This is the lower half of a folding propeller's hub. The datum is the centre of the motor's flat top face, 88 mm across, with z up.

The motor offers a 9.96 mm spigot, 4 mm high, and four M4 threads at x ±9, y ±10. Two blades pivot at x = ±28 on 8 mm pins pushed in from below, each with a head of 11 x 2.5 mm. A blade's root is 10 mm thick and 24 mm wide, with a round end of 12 mm radius. On each side it has a 22 mm washer and pad, 2.5 mm together, and each pad must be squeezed by 0.25 mm under the upper plate.

Blades swing a little over 90° either way and must stop there. At full speed each pulls outward with 3.7 kN, shared between the pin's two ends. Thrust reaches 215 N and torque 9 N·m. Outdoor use; 800 a year.

The blades' pull is the main load: 1.85 kN at each pin in this half. I mill the part from 7075-T6, plate and block in one piece, and anodise it.

The plate is 7 mm thick. Three millimetres go to a 12 mm recess that sinks the pin's head clear of the motor's face, and four are left for the press fit. Less a 0.3 mm lead-in, the bearing pressure is 1,850 / (8 x 3.7) = 62 MPa. The ears have a 13 mm radius, which covers the 22 mm pads, and blend into a 42 mm disc round the screws.

The block does two jobs. Its height of 14.5 mm sets the gap: 10 mm of root plus 2 x 2.25 mm of squeezed washer and pad. Its sides stop the blades. At 30.6 mm long it stands 0.7 mm clear of the round roots, and the straight neck meets it at about 93°.

A 10 H8 bore centres the seat on the motor. Four 4.5 mm holes pass the screws.

The part in CadQuery (millimetres):

```python
"""Hub seat."""

import cadquery as cq

CLEAR = {2.5: 2.9, 3: 3.4, 4: 4.5, 5: 5.5, 6: 6.6, 8: 9}
LEAD_IN = 0.3
SPIGOT_D = 10
PIVOT_X = 28
SEAT_T = 7
HUB_DISC_D = 42
HUB_EAR_R = 13
HUB_FILLET = 5.5
ROOT_T, ROOT_R, ROOT_PLAY = 10, 12, 0.7
WASHER_T = 1
PAD_T = 1.5
PAD_SQUEEZE = 0.25
ROOT_ROOM = ROOT_T + 2 * (WASHER_T + PAD_T - PAD_SQUEEZE)
BLOCK_X, BLOCK_Y, BLOCK_CORNER, HUB_SCREW = PIVOT_X - ROOT_R - ROOT_PLAY, 15, 2, (9, 10)
BLADE_PIN_D = 8
BLADE_PIN_RECESS = 12
BLADE_PIN_Z = 3


def corners(x, y):
    return [(x, y), (-x, y), (-x, -y), (x, -y)]


PIVOTS = [(PIVOT_X, 0), (-PIVOT_X, 0)]


def circles(body, diameter, z):
    return body.edges("%CIRCLE").filter(
        lambda e: abs(e.radius() - diameter / 2) < 1e-3 and abs(e.Center().z - z) < 1e-3
    )


def hub_plate():
    ears = cq.Workplane("XY").slot2D(2 * PIVOT_X + 2 * HUB_EAR_R, 2 * HUB_EAR_R).extrude(SEAT_T)
    return (
        cq.Workplane("XY")
        .circle(HUB_DISC_D / 2)
        .extrude(SEAT_T)
        .union(ears)
        .edges("|Z")
        .filter(lambda e: abs(e.Center().x) < HUB_DISC_D / 2)
        .fillet(HUB_FILLET)
    )


block = (
    cq.Workplane("XY")
    .workplane(offset=SEAT_T)
    .rect(2 * BLOCK_X, 2 * BLOCK_Y)
    .extrude(ROOT_ROOM)
    .edges("|Z")
    .fillet(BLOCK_CORNER)
)

seat = (
    hub_plate()
    .union(block)
    .faces("<Z")
    .workplane(origin=(0, 0, 0))
    .hole(SPIGOT_D)
    .faces("<Z")
    .workplane(origin=(0, 0, 0))
    .pushPoints(corners(*HUB_SCREW))
    .hole(CLEAR[4])
    .faces("<Z")
    .workplane(origin=(0, 0, 0))
    .pushPoints(PIVOTS)
    .cboreHole(BLADE_PIN_D, BLADE_PIN_RECESS, BLADE_PIN_Z)
)
seat = circles(seat, SPIGOT_D, 0).chamfer(LEAD_IN)
seat = circles(seat, BLADE_PIN_D, BLADE_PIN_Z).chamfer(LEAD_IN)

result = seat
```
